Light shield for the infrared receivers of a toy quadcopter. They should see only what lies before their lens, not light scattered inside the body.

Datum: centre of the receiver's body, x along its line of sight, z towards its leads, mm.

- Receiver: 2.8 (x) by 5.0 (y) by 6.95 (z), with a ball lens of radius 2.0 centred on the front face. Three leads in a row, 2.54 apart, leave the top end.
- Four receivers look through a window 4.0 x 4.2 in a wall whose inner face is at x 4.5 at lens height and leans 25° towards the receiver going down.
- The fifth looks through a 4.0 mm hole in a flat wall at x 4.1.
- Fitted after the receiver is soldered to its board, from the end away from the leads, and held without glue.

1,000,000 a year, five in each aircraft.

Once the leads are soldered, only the far end of the receiver is free, so the shield is a pocket that pushes on from there and stays open at the lead end. Black silicone, filled with carbon, stops infrared and holds by its own stretch: the pocket is 0.2 mm smaller than the receiver in thickness and width.

The front bulges round the lens, and the bulge runs on to the rim, where a lip closes it. The rim is at z 3, 1 mm past the lens. One eye, 3 mm across, is left in front of the lens.

Without the lip, the hood would not keep out light scattered inside the body: a half-moon at the rim, 3.8 wide and 1.9 deep, would bare the lens from above. It would measure 5.7 mm², against 7.1 mm² for the eye. So the lip, 0.65 thick, fills the bulge from z 2.35 to 3, back to the pocket's front at x 1.3. The mouth stretches by about 17 % to pass the lens, and by about 12 % to come off the mould's core, which silicone bears easily.

Side walls are 0.65 mm. With them the nose reaches x 3.95, and at most 4.05 once stretched over the receiver, just inside the flat wall at 4.1, and its rounded underside clears the leaning wall. A side pin in the mould forms the eye.

The part in FreeCAD (millimetres):

```python
"""Receiver hood."""

import FreeCAD as App
import Part
from FreeCAD import Vector

STRETCH = 0.2  # of the hood over the receiver: 8 % in thickness, 4 % in width
RECEIVER_W, RECEIVER_H, RECEIVER_T, RECEIVER_LENS = 5, 6.95, 2.8, 2  # Minicast package
HOOD_T, HOOD_TOP, HOOD_EYE = 0.65, 3, 3  # a receiver's hood: its wall and lip, its rim over the lens, and its opening


def hood_body(wall, lip=0):
    """What a receiver sweeps on its way into the hood, grown by a wall; the lens's part of it ends below the lip."""
    foot = -RECEIVER_H / 2 - max(wall, 0)
    t, w = RECEIVER_T + 2 * wall, RECEIVER_W + 2 * wall
    box = Part.makeBox(t, w, HOOD_TOP - foot, Vector(-t / 2, -w / 2, foot))
    r = RECEIVER_LENS + wall
    lens = Part.makeCylinder(r, HOOD_TOP - lip + r, Vector(RECEIVER_T / 2, 0, -r))
    bottom = [e for e in lens.Edges if abs(e.CenterOfMass.z + r) < 1e-3]
    lens = lens.makeFillet(r - 0.3, bottom)
    return box.fuse(lens).removeSplitter()


def make_receiver_hood():
    """An opaque rubber pocket with an eye before the lens. A lip closes its bulge at the rim."""
    hood = hood_body(HOOD_T - STRETCH / 2)
    hood = hood.cut(hood_body(-STRETCH / 2, HOOD_T))
    eye = Part.makeCylinder(HOOD_EYE / 2, RECEIVER_T / 2 + RECEIVER_LENS, Vector(RECEIVER_T / 2, 0, 0), Vector(1, 0, 0))
    return hood.cut(eye).removeSplitter()


result = make_receiver_hood()
Part.show(result)
```
